We need the straight bar that a roofer holds to steer a seam welder. It leans 32 degrees forward in use and folds back to let the machine pass under ducts.

Distances are from the hinge's axis. The hinge piece offers a 20 mm round shoulder at 14 mm and a spigot, 15.9 mm in diameter, from there to 36 mm. A 4 mm spring pin crosses the spigot fore and aft at 20 mm. On the other end goes a closed rubber grip, 126 mm deep with a 19.5 mm bore.

Folded, the bar points back and 6 degrees down, and its grip must rest on a round cap and reach right across it. This cap is 27 mm in diameter, centred 251 mm behind the hinge.

The hand pushes forward with up to 50 N, 210 mm along the bar. Rain and dust are normal. Yearly quantity: 1,000.

A tube does this job as it comes: 20 mm outside and 16 mm inside match the shoulder, the spigot and the grip, so nothing needs turning. It is 304, sawn to length, and rain doesn't harm it.

**Length.** 254 mm, which puts its end 268 mm from the hinge. Folded 6 degrees down, it reaches 268 × cos 6° = 267 mm back, just past the cap's far edge at 264.5 mm, so the tube backs the grip wherever it touches the cap.

**Strength.** With the bar leaning 32 degrees, 50 N × cos 32° = 42 N bends it. At the spigot's end that is 42 N × 174 mm on 464 mm³, or 16 MPa. The 2 mm wall has plenty in hand.

**Pin hole.** One 4 mm hole goes through both walls, 6 mm from the lower end, drilled in a jig so that it meets the spigot's. It lies inside the spigot's length, where the tube is backed up.

The part in OpenSCAD (millimetres):

```openscad
// Guide bar.

$fn = 96;

eps = 0.01;

guide_bar_l = 268;
knuckle_neck = 14;
spigot_d = 16;
guide_bar_d = 20;
cross_pin_z = knuckle_neck + 6;

// A round boss from z0 to z1 along the z axis.
module round_boss(d, z0, z1) {
    translate([0, 0, z0])
        cylinder(d = d, h = z1 - z0);
}

difference() {
    round_boss(guide_bar_d, knuckle_neck, guide_bar_l);
    round_boss(spigot_d, 0, guide_bar_l + eps);
    translate([0, 0, cross_pin_z])
        rotate([90, 0, 0])
            round_boss(4, -11, 11);
}
```
